Base plate of a demolition robot's slewing upper body. Datum: slewing axis, x forward, y left. 30 a year.

- Below: slewing ring, outer ring 540 mm, 18 M16 class 10.9 screws on 505 mm; about 20 kN m tipping.
- Slew drive at x -137.5: 100 mm pilot, four M12 on 144 mm. Gear centres must hold.
- Oil union spindle on the axis, 100 mm, wants 4 mm all round.
- Boom cheeks: inner faces y ±78, to x 490. The boom swings down between them ahead of x 360.
- Motor mounts M12: x -466, -707; y -309.5, -30.5.
- Tank, M10 from below: x -600, -320; y 150, 325. Its drain plug, in a 40 mm boss over (-470, 240), is reached from below.
- Counterweight rods M20: (-930, 70), (-850, 290).
- Frame posts, M8 pairs at y ±380: x -646/-620 and 70/96; right only, -391/-365.
- Door plungers M16 × 1.5: (185, ±330). Door edges swing in at x -743 to -715, as far as y ±356.
- Cover lugs, M8 from below, y ±382: x 348/382, -807/-773.
- Covers' inside: y ±397. Their ends stand on top of the plate, with their outsides at x -980 between y ±250, and at x 505 between y ±234.
- Ring teeth need inspection and grease. The hand hole's cover takes two M8 on 124 mm.

The ring's screws settle the thickness. Class 10.9 M16 screws in S355 need more than one diameter of thread; a 25 mm plate less a 2 mm recess leaves 23 mm, or 1.4 diameters. The same thickness takes every other thread, so no nuts are needed under the machine.

The outline is laser-cut to 396.5 mm each side of the middle, half a millimetre inside the covers. A 156 mm slot, open to the front, lets the boom's foot swing down, and a notch each side clears the doors' rear edges.

Welding the cheeks on will pull the plate, so the ring's recess and the drive's 100 mm bore are milled afterwards in one set-up. That fixes the gears' centre distance. The recess is 540.1 mm across and centres the ring.

The union's hole is 108 mm. A 90 mm hand hole stands over the gear teeth, and two M6 threads take a grease line to them.

The model, in build123d:

```python
"""Deck. Once the cheeks are welded on, the slew ring's recess and the drive's bore are cut in one set-up: they fix the gears' centre distance."""

import math
from build123d import *

CLEAR = {3: 3.4, 4: 4.5, 5: 5.5, 6: 6.6, 8: 9, 10: 11, 12: 13.5, 16: 17.5, 20: 22}  # ISO 273 holes
BUSH_FLANGE = 2.5
FORK_GAP = BUSH_FLANGE + 0.5
HATCH_HOLE = 90
HATCH_SCREWS = 124
RING_Z = 695
RING_D = 540
RING_H = 50
RING_STEP = 20
RING_BOLTS = 18
OUTER_BOLT_D = 505
RING_RECESS, RING_FIT = (420, 2), 0.1  # the outer ring's seat and pilot in the deck: inner diameter, depth; play
GEAR_HATCH_AT, GEAR_GREASE_AT, GREASE_NIPPLE_AT = (172, -65), (-120, -120), (-120, -330)  # the first is a radius and an angle
MODULE, RING_TEETH, PINION_TEETH = 5, 68, 13
PINION_X = -MODULE * (RING_TEETH - PINION_TEETH) / 2
SLEW_PILOT = 100
SLEW_BOLTS = 144
UNION_HEAD = 100
UNION_FLOAT = 4
DECK_Z, DECK_T = RING_Z + RING_H + RING_STEP, 25
DECK_TOP = DECK_Z + DECK_T
COVER_T = 3
SEAM = 0.5
BODY_Y = 400
BODY_TOP = 1570
SLOT_Y = 120
BROW_X = 150
CHEEK_Z = 945
NOSE_Z = 875
NOSE_Y = 250
FRONT_SLOPE = 60  # of the covers' front, from level
NOSE_SIDE_X = 410
CHIN_X = 505
TAIL_X, TAIL_Y, TAIL_CORNER = -1080, 250, 135
TAIL_BOTTOM_IN = 100
COVER_LUG, COVER_LUG_SCREWS = (60, 30, 10), 34
COVER_LUG_X = {"nose": 365, "tail": -790}
REAR_POST_X, BOX_POST_X, FRONT_POST_X, POST_Y = -680, -425, 130, 380
POST_FOOT_SCREWS = (34, 60)
DOOR_NOTCH = (-746, -700, 350)  # in the deck, for the door's rear edge: from, to, inner side
LATCH_AT = (185, 330)
LATCH_D = 16
BALLAST_BOLTS = [(-930, 70), (-850, 290)]
MOTOR_AT = (-345, -170, 1020)  # the middle of its flange: IEC 180M B35. It has 15 and more all round to sway on its mounts
MOTOR_FEET = [(y, -z) for y in (-139.5, 139.5) for z in (121, 362)]
TANK_BAR_X = (-600, -320)
TANK_BAR_Y = (150, 325)
TANK_BOSS = (40, 14)
DRAIN_PLUG_AT = (-470, 240)
BOOM1_IN = 63
BOOM1_T = 12
BOOM1_OUT = BOOM1_IN + BOOM1_T
CHEEK_IN = BOOM1_OUT + FORK_GAP
CHEEK_FRONT = 490


def polar(r, angle, about=(0, 0)):
    return (about[0] + r * math.cos(math.radians(angle)), about[1] + r * math.sin(math.radians(angle)))


def circle_of(d, count, start=0):
    return [polar(d / 2, start + k * 360 / count) for k in range(count)]


def outline(*corners):
    """A face through corners, anticlockwise: (x, y) is sharp, (x, y, r) an eye of radius r about that point, (x, y, -r) a corner rounded by r."""
    spots = [(Vector(c[0], c[1]), c[2] if len(c) > 2 else 0) for c in corners]
    runs = []
    for (a, ra), (b, rb) in zip(spots, spots[1:] + spots[:1]):
        ra, rb, along = max(ra, 0), max(rb, 0), (b - a).normalized()
        lean = (ra - rb) / (b - a).length
        out = along * lean + Vector(along.Y, -along.X) * math.sqrt(1 - lean**2)
        runs.append([a + out * ra, b + out * rb, Vector(-out.Y, out.X)])
    arcs = []
    for (_, r), before, after in zip(spots, runs[-1:] + runs[:-1], runs):
        if r < 0:
            back = -r * math.tan(math.radians(before[2].get_angle(after[2])) / 2)
            before[1], after[0] = before[1] - before[2] * back, after[0] + after[2] * back
        if r:
            arcs.append(Edge.make_tangent_arc(before[1], before[2], after[0]))
    return Face(Wire([Edge.make_line(a, b) for a, b, _ in runs] + arcs))


def holes(d, *spots):
    with Locations(*spots):
        Circle(d / 2, mode=Mode.SUBTRACT)


def facet_plane(corners):
    """The plane of a facet whose corners run anticlockwise seen from outside: x along its first edge, z outward."""
    spots = [Vector(c) for c in corners]
    out = sum((a.cross(b) for a, b in zip(spots, spots[1:] + spots[:1])), Vector())
    return Plane(origin=spots[0], x_dir=spots[1] - spots[0], z_dir=out)


def spot(frame, *point):
    """Where a point of a frame lies in the machine."""
    return tuple((frame * Pos(*point)).position)


def slope_x(z):
    return BROW_X + (BODY_TOP - z) / math.tan(math.radians(FRONT_SLOPE))


LAMP_FACET = [(NOSE_SIDE_X, -BODY_Y, DECK_TOP), (slope_x(NOSE_Z), -NOSE_Y, NOSE_Z), (slope_x(CHEEK_Z), -BODY_Y, CHEEK_Z)]
LAMP_PLANE = facet_plane(LAMP_FACET)
CHIN_Y = BODY_Y + (CHIN_X - NOSE_SIDE_X) * LAMP_PLANE.z_dir.X / LAMP_PLANE.z_dir.Y
LUG_Y = BODY_Y - COVER_T - COVER_LUG[1] / 2
POSTS = [Pos(x, s * POST_Y) * Rot(0, 0, turn) for x, s, turn in [(REAR_POST_X, -1, 0), (REAR_POST_X, 1, 0), (BOX_POST_X, -1, 0), (FRONT_POST_X, -1, 180), (FRONT_POST_X, 1, 180)]]  # their feet lie along x
LATCH_HOLES = [(LATCH_AT[0], s * LATCH_AT[1]) for s in (-1, 1)]
MOUNTS = [(MOTOR_AT[0] + z, MOTOR_AT[1] + y) for y, z in MOTOR_FEET]
OUTER_BOLTS, TANK_BOLTS = circle_of(OUTER_BOLT_D, RING_BOLTS, 180 / RING_BOLTS), [(x, y) for x in TANK_BAR_X for y in TANK_BAR_Y]
GEAR_HATCH = Pos(*polar(*GEAR_HATCH_AT), DECK_TOP) * Rot(0, 0, GEAR_HATCH_AT[1] + 90)


def lug_screws(x):
    return [(x + s * COVER_LUG_SCREWS / 2, LUG_Y) for s in (-1, 1)]


y, tail, (start, end, inner) = BODY_Y - COVER_T - SEAM, TAIL_X + TAIL_BOTTOM_IN, DOOR_NOTCH
edge = [(tail, -TAIL_Y), (tail + TAIL_CORNER, -y), (start, -y), (start, -inner, -12), (end, -inner, -4), (end, -y),
        (NOSE_SIDE_X, -y), (CHIN_X, -CHIN_Y), (CHIN_X, -SLOT_Y), (CHEEK_FRONT, -CHEEK_IN - 22), (CHEEK_FRONT, -CHEEK_IN), (360, -CHEEK_IN, -10)]
with BuildPart() as deck:
    with BuildSketch():
        add(outline(*edge, *[(c[0], -c[1], *c[2:]) for c in edge[::-1]]))
        holes(UNION_HEAD + 2 * UNION_FLOAT, (0, 0))
        holes(SLEW_PILOT, (PINION_X, 0))
        holes(16, *OUTER_BOLTS)
        holes(LATCH_D, *LATCH_HOLES)
        holes(HATCH_HOLE, polar(*GEAR_HATCH_AT))  # over the teeth and the inner ring's bolts, which the slew brings round under it
        holes(CLEAR[8], *[(x, s * y) for lug in COVER_LUG_X.values() for x, y in lug_screws(lug) for s in (-1, 1)])
        holes(CLEAR[10], *TANK_BOLTS)
        holes(20, *BALLAST_BOLTS)
        holes(12, *MOUNTS, *[(PINION_X + x, y) for x, y in circle_of(SLEW_BOLTS, 4, 45)])
        holes(8, *[spot(post, x, 0)[:2] for post in POSTS for x in POST_FOOT_SCREWS], *[spot(GEAR_HATCH, *at)[:2] for at in circle_of(HATCH_SCREWS, 2)])
        holes(6, GEAR_GREASE_AT, GREASE_NIPPLE_AT)
        holes(TANK_BOSS[0] + 10, DRAIN_PLUG_AT)
    extrude(amount=DECK_T)
    with BuildSketch():
        Circle((RING_D + RING_FIT) / 2)
        holes(RING_RECESS[0], (0, 0))
    extrude(amount=RING_RECESS[1], mode=Mode.SUBTRACT)

result = deck.part
```
